In an air gripper with a 4 mm stroke, this part takes up to 6.5 bar from either side, carries the return spring and pulls on a steel stem. Heights run from the mounting face, in the closed position: the cap's floor is at 3 mm, with a 30 mm bore up to 17 mm; above it the 33 mm cylinder reaches 28.5 mm, where the spring ends, 24 mm outside, 18.4 mm inside and 22 mm long, pressing with 130 to 220 N. The 9.44 mm stem ends at 13 mm with an M5 thread and is guided in a 17.6 mm boss whose lower face, at 22 mm, must end the opening stroke; 1,000 pieces are needed a year.

The spring needs more length than a flat piston leaves above itself, so the piston becomes a cup. I turn it from 7075-T6 bar, mill the spring's pocket and anodise it.

A 29 mm skirt hangs into the cap. The rim above it is 32.7 mm, and its groove takes a 2.62 mm quad ring in 2.3 mm of space, a squeeze of 12%. The ring stays in the cylinder for the whole stroke. Only it touches the bore, since the stem does the guiding.

The 25 mm pocket has a 3 mm floor, which puts the spring's foot at 6.5 mm and gives its 22 mm of length. The 16 mm post in the middle ends at 18 mm, exactly 4 mm below the boss, so it is the opening stop.

The stem enters the post by 5 mm and an M5 screw from below draws it tight. An O-ring groove in the post keeps air from passing along the screw from one side to the other.

CAD program (build123d, mm):

```python
"""Piston, z up from its underside, which lies 3.5 mm above the mounting face when closed."""

from build123d import *

STROKE = 4  # of the piston and of each jaw
EDGE = 0.3  # broken edges and lead-ins
CAP_H = 15
CAP_FLOOR = 3
BORE_D = 33
GUIDE_Z = 7
STEM_BORE = 9.5
CHAMBER_Z = 17.7
STEM_L = 19.7
PISTON_D = BORE_D - 0.3  # the stem carries it, and only its seal touches the bore
SKIRT_D, CUP_D, POST_D = 29, 25, 16  # the post stops on the guide boss, outside the stem seal
PISTON_Z = CAP_FLOOR + 0.5  # closed, it stays clear of the cap
CUP_FLOOR, SKIRT_H, RIM_H = 3, 13.9, 19.7
POST_H = CAP_H + GUIDE_Z - STROKE - PISTON_Z
STEM_SEAT_Z = CAP_H + CHAMBER_Z - STEM_L - PISTON_Z
PISTON_GROOVE_D, PISTON_GROOVE_W = 28.4, 3.2
PISTON_GROOVE_Z = (SKIRT_H + RIM_H) / 2
M5_CLEAR = 5.5
HEAD_BORE_D = 9
HEAD_BORE_DEPTH = 5.5
POST_GROOVE_D, POST_GROOVE_W, POST_GROOVE_Z = 11, 1.3, POST_H - 2.4
UP = (Align.CENTER, Align.CENTER, Align.MIN)


def rims(part, d, z):
    """The round edges of that diameter at that height."""
    circles = part.edges().filter_by(GeomType.CIRCLE)
    return [e for e in circles if abs(2 * e.radius - d) < 0.001 and abs(e.arc_center.Z - z) < 0.001]


with BuildPart() as piston:
    Cylinder(SKIRT_D / 2, SKIRT_H, align=UP)
    with Locations((0, 0, SKIRT_H)):
        Cylinder(PISTON_D / 2, RIM_H - SKIRT_H, align=UP)
    with BuildSketch(Plane.XY.offset(PISTON_GROOVE_Z)):
        Circle(BORE_D / 2)
        Circle(PISTON_GROOVE_D / 2, mode=Mode.SUBTRACT)
    extrude(amount=PISTON_GROOVE_W / 2, both=True, mode=Mode.SUBTRACT)

    # The spring's cup, and the post that carries the stem and ends the opening stroke
    with Locations((0, 0, CUP_FLOOR)):
        Cylinder(CUP_D / 2, RIM_H, align=UP, mode=Mode.SUBTRACT)
    Cylinder(POST_D / 2, POST_H, align=UP)
    with Locations((0, 0, STEM_SEAT_Z)):
        Cylinder(STEM_BORE / 2, STEM_L, align=UP, mode=Mode.SUBTRACT)
    with Locations((0, 0, POST_GROOVE_Z)):
        Cylinder(POST_GROOVE_D / 2, POST_GROOVE_W, mode=Mode.SUBTRACT)
    Hole(M5_CLEAR / 2)
    Hole(HEAD_BORE_D / 2, HEAD_BORE_DEPTH)
    for d, z in ((SKIRT_D, 0), (PISTON_D, SKIRT_H), (PISTON_D, RIM_H), (POST_D, POST_H), (STEM_BORE, POST_H), (CUP_D, RIM_H)):
        chamfer(rims(piston, d, z), EDGE)

result = piston.part
```
